This piece closes the underside of a pool robot and shields its side gears from stones; 20,000 a year. From the floor under the robot's middle (x across, y along travel, z up), the chassis floor is at z 24, with six 7.6 mm bosses for 3.5 mm thread-forming screws (head 6.6 mm wide, 2.9 mm high) ending at z 17, at (15, -82), (130, ±38) and half a turn round. Two nozzles, 124 × 27 mm plus a 60 mm tab pointing in to |y| 32, slide vertically at (-61, -71) and (61, 71); the 3 mm gasket round each must be pressed against chassis faces at z 15.6. A brush carrier 12 mm wide (24 mm over its middle 20 mm) and 292 mm long slides 1 mm each way along x at y 0, with its underside at z 15.5 and its top at z 23.8; a bristle strip 242 mm long and 12 mm wide hangs under it. Gears run at x 154 to 165, in a row from y 0 to the wheel at y 150, and half a turn round on the other side; wheels and tracks begin at x 167.5. Keep 8 mm of floor clearance; set down on a stone, it takes 110 N in chlorinated water.

The plate has to hold two gaskets, guide a brush and take knocks. ABS suits wet service, and injection moulding forms all its openings at once. The 3 mm plate lies at z 10 to 13, which squeezes each 3 mm gasket to 2.6 mm.

A rim 2.5 to 3.2 mm thick rises to the chassis floor and stiffens the plate. Notches 12.4 mm wide in its two ends guide the brush carrier with 0.2 mm a side; their floors lie 0.15 mm under it, and the chassis closes them from above. A long opening lets the bristles through. In a plain plate its edges would be too soft for the stone: at worst they would have no backing within 70 mm, and 110 N × 70 mm on a band 140 mm wide and 3 mm thick would give 37 MPa, near ABS's yield of about 40 MPa, and by simple bending a bow of 18 mm. The chassis floor would stop them after 11 mm, at about 22 MPa, but in the middle 2.5 mm would be enough to press them on the brush carrier. So a row of ribs stands along |y| 14 on both sides of the opening, each 1.8 mm thick and 30 mm long, 40 mm from centre to centre, rising to z 23.8 so that the chassis floor backs them. Water drains through the 10 mm gaps between them. Round the opening the plate is 3.8 mm thick, up to z 13.8. No point of the long edges is more than 7 mm from a rib, and 110 N × 7 mm on a band 14 mm wide and 3.8 mm thick gives 23 MPa. With the 0.2 mm gap over the ribs, the edge rises about 0.5 mm, and the carrier is 1.7 mm above it.

Six posts meet the chassis bosses. Wells from below leave 2.4 mm under each boss, so a 9.5 mm screw engages 7.1 mm, two diameters, and its head stays above the underside. Tabs to x 164 and 163 shield the gears in the middle and toward the ends. Where gears run above, from y 29 to 84 and half a turn round, the plate runs on at x 163 between the tabs, 4.5 mm from the track. If it ended at x 148 there, a stone could pass the 19.5 mm gap to the track and reach the mesh of two gears at y 71. The other two stretches between tabs have no gears above and stay open. The outline repeats after a half turn, so the plate fits either way round.

CAD program (CadQuery, mm):

```python
"""Base plate."""

import math
import cadquery as cq

WALL, THIN_WALL = 3, 2.4  # the thin one lets a 9.5 screw engage two diameters
DRAFT = 1.0
CLEAR = 3.9
TUB_X = 143
TUB_Z = 24
BASE_Z = 10
BASE_X = 148
BASE_Y = 94
NOZZLE_AT = (-61, -71)
NOZZLE_SIZE = (124, 27)
NOZZLE_POST = (-61, -42)
BASE_SCREWS = [(15, -82), (-15, 82), (130, -38), (-130, 38), (130, 38), (-130, -38)]
BRUSH_HALF = 120
BRUSH_WIDE = 12
BRUSH_Z = 15.5


def at_z(z):
    return cq.Workplane("XY", origin=(0, 0, z))


def outline(plane, points):
    """A closed wire through corners (u, v) or (u, v, radius)."""
    corners = [cq.Vector(*p[:2]) for p in points]
    for k, p in enumerate(corners):
        radius = points[k][2] if len(points[k]) > 2 else 0
        start = p
        if radius:
            back, on = (corners[k - 1] - p).normalized(), (corners[(k + 1) % len(corners)] - p).normalized()
            half = back.getAngle(on) / 2
            start = p + back * (radius / math.tan(half))
            middle = p + (back + on).normalized() * (radius * (1 / math.sin(half) - 1))
            end = p + on * (radius / math.tan(half))
        plane = plane.lineTo(start.x, start.y) if k else plane.moveTo(start.x, start.y)
        if radius:
            plane = plane.threePointArc((middle.x, middle.y), (end.x, end.y))
    return plane.close()


def rounded(z, width, height, r):
    """A centred rectangle with round corners."""
    return at_z(z).placeSketch(cq.Sketch().rect(width, height).vertices().fillet(r))


def nozzle_outline(grow=0):
    """The intake slot with its pointed tab."""
    (x, y), (long, wide) = NOZZLE_AT, NOZZLE_SIZE
    corners = [(x - long / 2, y - wide / 2, 4), (x + long / 2, y - wide / 2, 4), (x + long / 2, y + wide / 2, 4), (x + 30, y + wide / 2),
               (x, NOZZLE_POST[1] + 14, 9), (x - 30, y + wide / 2), (x - long / 2, y + wide / 2, 4)]
    wire = outline(at_z(BASE_Z), corners)
    return wire.offset2D(grow) if grow else wire


top = BASE_Z + WALL
quarter = [(164, 29, 4), (BASE_X, 29), (BASE_X, 84), (163, 84, 3), (163, 124, 4), (150, 124, 3), (146, 114), (136, 108, 3),
           (136, BASE_Y)]  # tab and gear guard
half = [(x, -y, *r) for x, y, *r in quarter[::-1]] + [(164, 29), (163, 30)] + quarter[4:]  # the edge runs on under the gears
base = outline(at_z(BASE_Z), half + [(-x, -y, *r) for x, y, *r in half]).extrude(WALL)
base = base.union(rounded(top, 2 * TUB_X, 2 * (BASE_Y - 0.3), 8).extrude(TUB_Z - top, taper=DRAFT))
base = base.cut(rounded(TUB_Z, 2 * (TUB_X - WALL), 2 * (BASE_Y - WALL), 6).extrude(top - TUB_Z, taper=DRAFT))

half = BRUSH_WIDE / 2 + 0.2  # guides of the brush; the chassis shuts them
guides = (
    cq.Workplane("YZ", origin=(-150, 0, 0))
    .polyline([(-half, BRUSH_Z - 0.15), (half, BRUSH_Z - 0.15), (half + 0.15, TUB_Z + 1), (-half - 0.15, TUB_Z + 1)])
    .close()
    .extrude(300)
)
base = base.cut(guides)
base = base.union(rounded(top, 2 * (BRUSH_HALF + 9), 36, 4).extrude(0.8))  # thicker round the bristles' opening
# the chassis floor backs the ribs when a stone presses on the opening's edge
ribs = at_z(top).rarray(40, 28, 7, 2).rect(30, 1.8).extrude(TUB_Z - 0.2 - top, taper=DRAFT)
base = base.union(ribs)
base = base.cut(rounded(BASE_Z, 2 * (BRUSH_HALF + 4), 17, 3).extrude(WALL + 1))

nozzle = nozzle_outline(0.4).extrude(WALL)
base = base.cut(nozzle).cut(nozzle.rotate((0, 0, 0), (0, 0, 1), 180))
slots = at_z(BASE_Z).rarray(2 * 153, 2 * 106, 2, 2).rect(14, 2.4).extrude(WALL).edges("|Z").fillet(1)
base = base.cut(slots)

screws = at_z(top).pushPoints(BASE_SCREWS)
base = base.union(screws.circle(12 / 2).extrude(TUB_Z - 7 - top, taper=DRAFT))
base = base.cut(at_z(BASE_Z).pushPoints(BASE_SCREWS).circle(7.8 / 2).extrude(TUB_Z - 7 - THIN_WALL - BASE_Z, taper=DRAFT))
base = base.cut(at_z(top).pushPoints(BASE_SCREWS).circle(CLEAR / 2).extrude(6))

result = base
```
